A fitter sets how softly an air cylinder stops by turning this valve needle in the cap, with the air on. Depths count from the cap's top. A retaining bush with a 5.2 bore has its underside at 1.6. Below it is a 6.5 bore to 6.0, to be sealed with a 4.7 x 1 O-ring, then an M5 x 0.5 thread that breaks into the air duct at about 9. Across the duct a 4.5 hole ends at 15.5, on the edge of a 2 mm seat.

The needle should open fully in 1.5 mm of travel, never rise above the cap, keep its setting by itself and not damage the aluminium seat when overtightened. Air at 14 bar pushes it outward with about 46 N. 40,000 a year.

Fine adjustment comes from the 0.5 pitch and a slim cone, 1.4 to 3.2 over 4 mm. Three turns lift it 1.5, and the tip then just leaves the seat. Brass C360 turns quickly on an automatic lathe and runs well in the aluminium thread. The socket is broached for a 2.5 key.

A 6.3 collar, 2.8 long, does three jobs. Its groove squeezes the O-ring to 0.8, or 20%, which seals and gives the friction that holds the setting. Its foot stands 0.1 above the bore's floor when the cone meets the seat, so the cone can bed in no further. Its top meets the bush when the needle is fully open.

The 5 mm head slides through the bush and stops 0.3 below the cap's top. The thread takes the air's push, with about 2 mm engaged when shut and 3 when open.

CAD program (CadQuery, mm):

```python
"""Cushion needle."""

from math import cos, radians, tan
import cadquery as cq

PLAY = 0.05  # added to the key's width to give the socket's
NEEDLE_HEAD_D = 5
NEEDLE_KEY, NEEDLE_KEY_L, NEEDLE_PILOT_L = 2.5, 2, 2.6  # the socket's shape and depth
NEEDLE_LIFT = 1.5
STAKE_L = 0.3
NEEDLE_BUSH_L = 1.3
NEEDLE_THREAD = 5
NEEDLE_THREAD_DEPTH = 11.5
NEEDLE_RELIEF_D, NEEDLE_RELIEF_W = 4.3, 1
COLLAR_D, COLLAR_L, COLLAR_GROOVE_D, COLLAR_GROOVE_W = 6.3, 2.8, 4.9, 1.2  # O-ring 4.7 x 1
SEAT_D = 2
SEAT_DEPTH = 15.5
STEM_D, TIP_D, CONE_L = 3.2, 1.4, 4
CHAMFER, DRILL_POINT = 0.3, 118
BUSH_DEPTH = STAKE_L + NEEDLE_BUSH_L
NEEDLE_TOP, COLLAR_Z = -STAKE_L - NEEDLE_LIFT, -BUSH_DEPTH - NEEDLE_LIFT
TIP_Z = -SEAT_DEPTH - CONE_L * (SEAT_D - TIP_D) / (STEM_D - TIP_D)


def turned(*points):
    """A round piece, from the (diameter, z) points of half its section."""
    return (
        cq.Workplane("XZ")
        .polyline([(d / 2, z) for d, z in points])
        .close()
        .revolve(360, (0, 0, 0), (0, 1, 0))
    )


def drilling(d, z, depth):
    """A blind hole with its point; a negative depth goes down."""
    point = d / 2 / tan(radians(DRILL_POINT / 2)) * depth / abs(depth)
    return turned((0, z), (d, z), (d, z + depth), (0, z + depth + point))


foot = COLLAR_Z - COLLAR_L
groove = foot + (COLLAR_L - COLLAR_GROOVE_W) / 2

needle = turned(
    (0, TIP_Z),
    (TIP_D, TIP_Z),
    (STEM_D, TIP_Z + CONE_L),
    (STEM_D, -NEEDLE_THREAD_DEPTH),
    (NEEDLE_THREAD - 2 * CHAMFER, -NEEDLE_THREAD_DEPTH),
    (NEEDLE_THREAD, CHAMFER - NEEDLE_THREAD_DEPTH),
    (NEEDLE_THREAD, foot - NEEDLE_RELIEF_W),
    (NEEDLE_RELIEF_D, foot - NEEDLE_RELIEF_W),
    (NEEDLE_RELIEF_D, foot),
    (COLLAR_D, foot),
    (COLLAR_D, groove),
    (COLLAR_GROOVE_D, groove),
    (COLLAR_GROOVE_D, groove + COLLAR_GROOVE_W),
    (COLLAR_D, groove + COLLAR_GROOVE_W),
    (COLLAR_D, COLLAR_Z),
    (NEEDLE_HEAD_D, COLLAR_Z),
    (NEEDLE_HEAD_D, NEEDLE_TOP - CHAMFER),
    (NEEDLE_HEAD_D - 2 * CHAMFER, NEEDLE_TOP),
    (0, NEEDLE_TOP),
)
socket = (
    cq.Workplane("XY", origin=(0, 0, NEEDLE_TOP))
    .polygon(6, (NEEDLE_KEY + PLAY) / cos(radians(30)))
    .extrude(-NEEDLE_KEY_L)
)

result = needle.cut(drilling(NEEDLE_KEY, NEEDLE_TOP, -NEEDLE_PILOT_L)).cut(socket)
```
